We need a million a year of the hinged jaw that presses a 48.3 mm scaffold tube into its saddle. Taking the tube's axis as datum, it hinges on a 10 mm rivet 34 mm to one side and 7.15 mm below, through a lug 11.4 mm thick there that thickens downward by 3 degrees a side; on the other side an M14 bolt passes 31.8 mm from the axis, leaning out 12 degrees, and its nut, with a 25.5 mm collar, seats 27 mm above the axis measured along the bolt. The bolt must swing out sideways once the nut is backed off, yet a nut one turn (2 mm) slack must stay put; a saddle shoulder 11.5 mm from the rivet should stop the jaw about 75 degrees open, the saddle's top under the bolt end is 8.7 mm below the axis, and the nut pulls 18 kN, the tube pushes back 33 kN, outdoors.

The jaw is a lever bent round a tube, with a fork at each end. At this number it is drop-forged in S355, square to its chord, then drilled through both cheeks and galvanized.

The strap is 6.35 mm thick at its rims, with a 3 mm rib along the middle of its back, where depth adds most stiffness for its weight. Inside, a panel sunk 1 mm leaves a rim along each edge to grip the tube.

At the bolt end an open slot, 15 mm wide at the nut's seat, lets the M14 thread swing out. The nut sits in a 26 mm dish, 2.5 mm deep, so a nut slackened by 2 mm is still caught. The fork's underside stays 18 mm above the saddle, and the jaw closes on the tube alone.

The cheeks are 13 mm apart at the rivet and 6.5 mm thick each, with 10.3 mm holes. The gap has the lug's 3 degree taper. Heels reach 13.3 mm from the rivet and meet the saddle's shoulder.

The model, in CadQuery:

```python
"""Jaw. The tube's axis is y and x points to the rivet, so the jaw lies turned by JAW_SHUT from its place on the tube.

SEAT_Z, TUBE_Z and HINGE_Z are heights above the saddle's underside.
"""

import cadquery as cq
from math import acos, atan2, cos, degrees, hypot, radians, sin, sqrt, tan

TUBE_R = 48.3 / 2  # seat and jaw fit scaffold tube to EN 39
LEAST_DRAFT, HINGE_DRAFT = 5, 3
ROOT_R = 2
CORNER_R = 3
SEAT_Z = 12
TUBE_Z = SEAT_Z + TUBE_R
HINGE_X, HINGE_Z = 34, 29
LEAN_SHUT = 12
REACH = hypot(HINGE_X, TUBE_Z - HINGE_Z)
JAW_SHUT = degrees(atan2(TUBE_Z - HINGE_Z, HINGE_X))  # its tilt on a tube
JAW_R, JAW_W, JAW_EDGE_R = 30.5, 35.5, 1.2
CHEEK_X, GRIP, WAIST_R = 22, 26, 60  # the jaw narrows toward its cheeks, to this width along the rivet
EYE_R, HEEL_X, HEEL_R = 9.3, 10, 3.3
BACK_ANGLE = degrees(acos((JAW_R - HEEL_R) / (REACH + HEEL_X)))  # where the straight back leaves the bow
FORK_ANGLE = JAW_SHUT + LEAN_SHUT  # the nut's seat is square to the bolt
FORK = cq.Plane(cq.Location((0, 0, 0), (0, 1, 0), -FORK_ANGLE))
FORK_BACK, NOSE_L, NOSE_R, NECK_R = 29.5, 38, 5, 150
TIP_L, TIP_H, TIP_R, KNEE_H = 46, 24, 2, 14
PRONG_X, PRONG_TAPER, PRONG_R = -34, 7, 15
SLOT_L, SLOT_W, SLOT_DRAFT = 32, 15, 9
DISH_D, DISH_DEPTH, DISH_DRAFT = 26, 2.5, 16  # the nut's seat, whose rim keeps a slack nut on the fork
PANEL_W, PANEL_R, PANEL_DEPTH = 24, 22.5, 1
RIB_R, RIB_H, RIB_W, RIB_ANGLE, RIB_ARC = 27, 3, 16, 85, 120  # along the middle of the back
GAP_W, GAP_DEPTH, GAP_FLARE = 13, 12, 2  # between the cheeks
CHEEK_HOLE = 10.3


def polar(r, angle, x=0):
    """A point at a radius and angle about (x, 0)."""
    return x + r * cos(radians(angle)), r * sin(radians(angle))


def slope(height, angle):
    return height * tan(radians(angle))


def round_corners(wire, *corners):
    """Rounds the corners of a flat wire, each given as (a point near it, radius)."""
    for point, radius in corners:
        corner = min(wire.Vertices(), key=lambda vertex: (vertex.Center() - cq.Vector(point)).Length)
        wire = wire.fillet2D(radius, [corner])
    return wire


def cut_and_round(body, tool):
    """Cuts a tool from a body, and rounds the edges where the cut breaks the body's skin."""
    skins = body.shells().val(), tool.shells().val()

    def on_rim(edge):
        middle = cq.Vertex.makeVertex(*edge.positionAt(0.5).toTuple())
        return all(middle.distance(skin) < 0.01 for skin in skins)

    return body.cut(tool).edges().filter(on_rim).fillet(JAW_EDGE_R)


def jaw_profile():
    flare = degrees(acos((TUBE_R + EYE_R) / REACH))  # a tangent leads from the seat into the eye
    eye, heel = REACH, REACH + HEEL_X
    fork = (sqrt(JAW_R**2 - FORK_BACK**2), FORK_BACK), (NOSE_L, FORK_BACK), (TIP_L, TIP_H), (sqrt(TUBE_R**2 - KNEE_H**2), KNEE_H)
    neck, nose, tip, knee = [
        polar(hypot(along, height), FORK_ANGLE + degrees(atan2(height, -along))) for along, height in fork
    ]
    notch_x = (EYE_R**2 - HEEL_R**2 + HEEL_X**2) / (2 * HEEL_X)  # where the eye's round meets the heel's
    notch = eye + notch_x, -sqrt(EYE_R**2 - notch_x**2)
    outline = (
        cq.Workplane()
        .moveTo(*neck)
        .threePointArc(polar(JAW_R, 90), polar(JAW_R, BACK_ANGLE))
        .lineTo(*polar(HEEL_R, BACK_ANGLE, heel))
        .threePointArc(polar(HEEL_R, 0, heel), notch)
        .threePointArc(polar(EYE_R, -90, eye), polar(EYE_R, 180 + flare, eye))
        .lineTo(*polar(TUBE_R, flare))
        .threePointArc(polar(TUBE_R, 90), knee)
        .lineTo(*tip)
        .lineTo(*nose)
        .close()
        .val()
    )
    outline = round_corners(outline, (neck, NECK_R), (nose, NOSE_R), (tip, TIP_R), (knee, CORNER_R), (notch, CORNER_R))
    return cq.Sketch().face(outline)


def jaw_plan():
    """The jaw narrows toward its cheeks and its prongs' tips."""
    top, height = JAW_R + 1, JAW_R + 1 + 2 * EYE_R
    cheek = GRIP / 2 + slope(top, LEAST_DRAFT)
    bend = PRONG_X, JAW_W / 2
    along, across = polar(JAW_R, 180 + PRONG_TAPER)
    tip = bend[0] + along, bend[1] + across
    side = [(2 * JAW_R, cheek), (CHEEK_X, cheek), (0, JAW_W / 2), bend, tip]
    outline = cq.Wire.makePolygon([cq.Vector(x, y) for x, y in side + [(x, -y) for x, y in reversed(side)]], close=True)
    for way in (1, -1):
        outline = round_corners(
            outline,
            ((CHEEK_X, way * cheek), WAIST_R),
            ((0, way * JAW_W / 2), WAIST_R),
            ((PRONG_X, way * JAW_W / 2), PRONG_R),
        )
    upper = outline.moved(cq.Location((0, 0, top)))
    lower = upper.offset2D(-slope(height, LEAST_DRAFT), "intersection")[0].moved(cq.Location((0, 0, -height)))
    return cq.Workplane(obj=cq.Solid.makeLoft([upper, lower]))


def bolt_slot():
    length = 2 * (TIP_L - SLOT_L)
    upper = SLOT_W - 2 * slope(DISH_DEPTH + 1, SLOT_DRAFT)
    lower = upper + 2 * slope(FORK_BACK, SLOT_DRAFT)
    return (
        cq.Workplane(FORK)
        .workplane(offset=FORK_BACK + 1)
        .center(-TIP_L, 0)
        .slot2D(length + upper, upper)
        .workplane(offset=-FORK_BACK)
        .slot2D(length + lower, lower)
        .loft()
    )


def nut_dish():
    """Its wall is upright toward the tips, and leans back toward the crown, so that the die draws out."""
    lean = slope(2 * DISH_DEPTH, DISH_DRAFT)
    return (
        cq.Workplane(FORK)
        .workplane(offset=FORK_BACK - DISH_DEPTH)
        .center(-SLOT_L, 0)
        .circle(DISH_D / 2)
        .workplane(offset=2 * DISH_DEPTH)
        .center(lean, 0)
        .circle(DISH_D / 2 + lean)
        .loft()
    )


def cheek_gap():
    """The room between the cheeks, drafted like the lug and flared toward the heels; its end is square to the jaw's back."""
    foot_w = GAP_W + 2 * slope(JAW_R, HINGE_DRAFT) / cos(radians(GAP_FLARE))
    plan = cq.Sketch().trapezoid(foot_w + 2 * slope(2 * REACH, GAP_FLARE), 4 * REACH, 90 - GAP_FLARE, angle=90)
    beyond = (
        cq.Workplane(cq.Plane(cq.Location((REACH, 0, 0), (0, 1, 0), -BACK_ANGLE)))
        .workplane(offset=GAP_DEPTH)
        .rect(8 * REACH, 8 * REACH)
        .extrude(8 * REACH)
    )
    return (
        cq.Workplane("XY", origin=(REACH, 0, -JAW_R))
        .placeSketch(plan)
        .extrude(2 * JAW_R, taper=HINGE_DRAFT)
        .cut(beyond)
        .faces("<X")
        .edges("not |Y")
        .fillet(ROOT_R)
    )


def jaw_forging():
    jaw = (
        cq.Workplane("XZ", origin=(0, JAW_W, 0))
        .placeSketch(jaw_profile())
        .extrude(2 * JAW_W)
        .intersect(jaw_plan())
    )
    # round the outline of both sides
    jaw = jaw.faces().filter(lambda face: abs(face.Center().y) < SLOT_W / 2).edges("not |Y").fillet(JAW_EDGE_R)

    # sunk panel between the two rims that grip
    panel_z = TUBE_R + PANEL_DEPTH - PANEL_R
    panel = (
        cq.Workplane("YZ")
        .placeSketch(cq.Sketch().push([(0, TUBE_R)]).trapezoid(PANEL_W + 4 * PANEL_DEPTH, 2 * PANEL_DEPTH, 45))
        .revolve(360, (0, panel_z, 0), (1, panel_z, 0))
    )

    # the rib runs out toward fork and hinge
    section = (
        cq.Sketch()
        .push([(0, RIB_R - (RIB_H + PANEL_DEPTH) / 2)])
        .trapezoid(RIB_W, RIB_H + PANEL_DEPTH, 60)
        .reset()
        .vertices(">Y")
        .fillet(CORNER_R)
        .reset()
    )
    rib = (
        cq.Workplane("YZ")
        .placeSketch(section)
        .revolve(RIB_ARC, (0, 0, 0), (1, 0, 0))
        .rotate((0, 0, 0), (0, 1, 0), -RIB_ARC / 2)
        .translate((0, 0, JAW_R + RIB_H - RIB_R))
        .rotate((0, 0, 0), (0, 1, 0), 90 - RIB_ANGLE)
    )
    jaw = jaw.cut(panel).union(rib)

    jaw = cut_and_round(jaw, bolt_slot())
    jaw = cut_and_round(jaw, cheek_gap())
    return jaw.cut(nut_dish())


rivet_hole = cq.Workplane("XZ", origin=(REACH, JAW_W, 0)).circle(CHEEK_HOLE / 2).extrude(2 * JAW_W)

result = jaw_forging().cut(rivet_hole)
```
